Inside a telescopic robot shaft, a 15 mm chromed tube lies in the round bottom of a 15.02 mm wide slot in a sliding block. The block is 32 mm high, and its face is 12 mm from the tube's axis. Design the piece that closes the slot and presses the tube home. Two M5 bolts cross the block, the tube and this piece on the tube's centreline, 8 mm above and below mid-height, each pulling about 7 kN; their heads are 9.5 mm across. The tube takes up to 22 N m from the block and must not creep or be marked. One goes in each of 150 robots a year.

The cap works like a loose jaw: the bolts push it, and it pushes the tube into the block. It must therefore never jam in the slot, so it is 14.8 mm wide, 0.2 mm under the tube.

Its inner face is hollowed to 15.02 mm, which spreads the 14 kN along the full 32 mm instead of denting the tube on a line. The hollow stops 3.5 mm short of the tube's middle; carried further, its edges would thin to nothing. With a friction of 0.15 on both sides, the grip is 14,000 × 0.15 × 2 × 0.0075 = 31.5 N m, about 1.4 times the torque.

The outer face lies 10.5 mm from the axis, 1.5 mm inside the block, so the bolt heads sit partly in the slot. At the thinnest place 3 mm of aluminium remains under them. It is milled from 6061 flat bar, hollow side first, with two 5.3 mm holes.

CAD program (FreeCAD, mm):

```python
"""Slider cap."""

import FreeCAD as App
import Part
from FreeCAD import Vector

SLIDE_D = 15
BOLT_HOLE = 5.3
CLAMP_T = 12
CLAMP_STEP = 1.5
SLIDER_H = 32
SLIDER_BOLTS = 16
SADDLE_D, CAP_PLAY, CAP_LIP = 15.02, 0.2, 3.5  # the chromed middle tube drops into its saddle, and the cap presses it home
SLIDER_BOLTS_AT = [(0, s * SLIDER_BOLTS / 2) for s in (-1, 1)]


def bolt_holes(heights):
    return [
        Part.makeCylinder(BOLT_HOLE / 2, 2 * SLIDE_D, Vector(0, -SLIDE_D, z), Vector(0, 1, 0))
        for z in heights
    ]


width = SLIDE_D - CAP_PLAY
depth = CLAMP_T - CLAMP_STEP - CAP_LIP
cap = Part.makeBox(width, depth, SLIDER_H, Vector(-width / 2, -CAP_LIP - depth, -SLIDER_H / 2))
saddle = Part.makeCylinder(SADDLE_D / 2, SLIDER_H + 2, Vector(0, 0, -SLIDER_H / 2 - 1))
cap = cap.cut(saddle)
for hole in bolt_holes([z for _, z in SLIDER_BOLTS_AT]):
    cap = cap.cut(hole)

result = cap
Part.show(result)
```
